Two round sockets, for a motor's power and encoder cables, need a carrier over a 70 x 32 mm window in a 35 mm aluminium wall. The wall has M5 threads at the corners of a 56 x 44 mm rectangle centred on the window. The power socket has an M20 neck with a flat 9 mm from its centre, a 27 mm collar in front and a 24 mm hexagon nut behind; the encoder socket has an M16 neck with a flat 7 mm from its centre, a 21 mm collar and a 19 mm nut. Both nuts must lie inside the window, and neither socket may turn when its plug's union nut is tightened by hand. 300 a year.

This is a flat part with a few holes, so I laser cut it from 2 mm 5052 sheet, and no tool has to be paid for. At 80 x 56 mm it covers the window and leaves 6 mm from each screw's centre to the nearest edge.

The sockets sit 20.5 mm to one side of the middle and 23.5 mm to the other. That keeps the corners of both nuts about half a millimetre inside the window's ends and leaves 20 mm between the collars for fingers. Each socket's hole is 0.3 mm wider than its neck and has a flat of its own, which stops the socket from turning without a pin or a second nut. The four screw holes are 5.5 mm. The plate is tumbled to take off the burrs, then anodised.

The part in CadQuery (millimetres):

```python
"""Connector plate."""

import math

import cadquery as cq

METRIC = {4: (0.7, 3.3, 4.5, 8), 5: (0.8, 4.2, 5.5, 10), 6: (1, 5, 6.6, 11), 8: (1.25, 6.8, 9, 15), 10: (1.5, 8.5, 11, 18), 12: (1.75, 10.2, 13, 20)}
POWER = dict(cable=12, thread=23, body=27, length=50, height=0, at=166, panel=20, nut=24)       # M23
SIGNAL = dict(cable=8, thread=17, body=22, length=42, height=34, at=203, panel=16, nut=19)      # M17
PANEL_SIZE = (80, 56)
PANEL_THICK = 2
PANEL_SCREWS = (56, 44)
PANEL_SOCKETS, PANEL_PLAY, PANEL_FLAT = (-20.5, 23.5), 0.3, 1       # a flat on each socket keeps it from turning


def corners(centre, size):
    return [(centre[0] + i * size[0] / 2, centre[1] + j * size[1] / 2) for i in (-1, 1) for j in (-1, 1)]


PANEL_HOLES = corners((0, 0), PANEL_SCREWS)


def socket_section(plug, play=0):
    """A base socket's threaded neck, with its flat on top."""
    r = (plug["panel"] + play) / 2
    y = r - PANEL_FLAT
    x = math.sqrt(r**2 - y**2)
    return cq.Workplane("XY").moveTo(-x, y).threePointArc((0, -r), (x, y)).close()


plate = (
    cq.Workplane("XY")
    .box(*PANEL_SIZE, PANEL_THICK, centered=(True, True, False))
    .edges("|Z")
    .fillet(3)
    .faces(">Z")
    .workplane(origin=(0, 0, PANEL_THICK))
    .pushPoints(PANEL_HOLES)
    .hole(METRIC[5][2])
)
for x, plug in zip(PANEL_SOCKETS, (POWER, SIGNAL)):
    plate = plate.cut(socket_section(plug, PANEL_PLAY).extrude(PANEL_THICK).translate((x, 0, 0)))

result = plate
```
